Please design the lower half of a bench instrument's case, 240 mm deep. It carries 2.4 kg on four stick-on feet and lets cooling air in from below.

Datum: centre of the rear edge, on the underside; x right, y forward, z up.

- Two side rails stand inside, outer faces 251 mm apart, lower edges at z 12. Their M3 threads are at y 31, 120 and 209, z 15.
- The cover meets it at z 20.
- Circuit-board spacers, M3 from below: (-112, 60.5), (-112, 205), (0, 60.5), (0, 205), (112, 110), (112, 205).
- Clinched M4 studs, 4 mm shank: (59, 34), (59, 52), (62, 222).
- Air enters inside a foam frame spanning x -115 to -13, y 58 to 202. It needs at least 3,000 mm² open, and nothing thicker than 4 mm may pass.

Room air, wiped with isopropanol. The whole unit should stay under 3 kg. 300 a year.

The shell is a shallow tray, laser-cut flat and folded from 2 mm aluminium 5052-H32, then powder-coated against wiping. Steel of 1.2 mm would weigh about three quarters more and be less stiff: 210 × 1.2³ = 363 against 70 × 2³ = 560.

With rails 251 mm apart, the outside comes to 255 mm. The corners have a 12 mm outer radius, so the wall becomes straight at z 12, just where the rails begin. The side screw holes, 3.4 mm at z 15, start only 1.3 mm above the bend. The four spacer holes at x ±112 end only 1.8 mm short of it on the floor. I drill all ten after folding, so the bend can't pull them out of round.

For air there are 15 slots of 3 x 80 mm, 3,600 mm² in all. At a pitch of 10 mm they leave 7 mm webs, and the field fits inside the foam frame with 0.5 mm to spare at front and rear. Spacer holes are 3.4 mm and stud holes 4 mm.

The part in build123d (millimetres):

```python
"""Bottom shell."""

from build123d import *

WIDTH, DEPTH, HEIGHT = 255, 240, 70
SHEET = 2
CORNER = 12
SEAM = 20
MID_Z = HEIGHT / 2
SLOT_L, SLOT_W, SLOT_PITCH, SLOT_COUNT, SLOTS_AT = 80, 3, 10, 15, (-58, 130)
SIDE_Y = (31, 120, 209)
SHELL_SCREW_Z = 15
M3_CLEAR = 3.4
SPACERS = [(-112, 60.5), (-112, 205), (0, 60.5), (0, 205), (112, 110), (112, 205)]
STUD_D = 4
FOOT_STUDS = [(59, 34), (59, 52)]
FLOOR_STUD = (62, 222)


def channel(low, high, screw_z, screw_hole, studs):
    """The case's wall between two heights, with three screw holes a side."""
    with BuildPart() as wall:
        with BuildSketch(Plane.XZ):
            with Locations((0, MID_Z)):
                RectangleRounded(WIDTH, HEIGHT, CORNER)
                RectangleRounded(WIDTH - 2 * SHEET, HEIGHT - 2 * SHEET, CORNER - SHEET, mode=Mode.SUBTRACT)
            with Locations((0, (low + high) / 2)):
                Rectangle(2 * WIDTH, high - low, mode=Mode.INTERSECT)
        extrude(amount=-DEPTH)
        with Locations(*[Location((0, y, screw_z), (0, 90, 0)) for y in SIDE_Y]):
            Hole(screw_hole / 2)
        with Locations(*studs):
            Hole(STUD_D / 2)
    return wall.part


with BuildPart() as shell:
    add(channel(0, SEAM, SHELL_SCREW_Z, M3_CLEAR, FOOT_STUDS + [FLOOR_STUD]))
    with BuildSketch():
        with Locations(SLOTS_AT), GridLocations(1, SLOT_PITCH, 1, SLOT_COUNT):
            Rectangle(SLOT_L, SLOT_W)
        with Locations(*SPACERS):
            Circle(M3_CLEAR / 2)
    extrude(amount=SHEET, mode=Mode.SUBTRACT)

result = shell.part
```
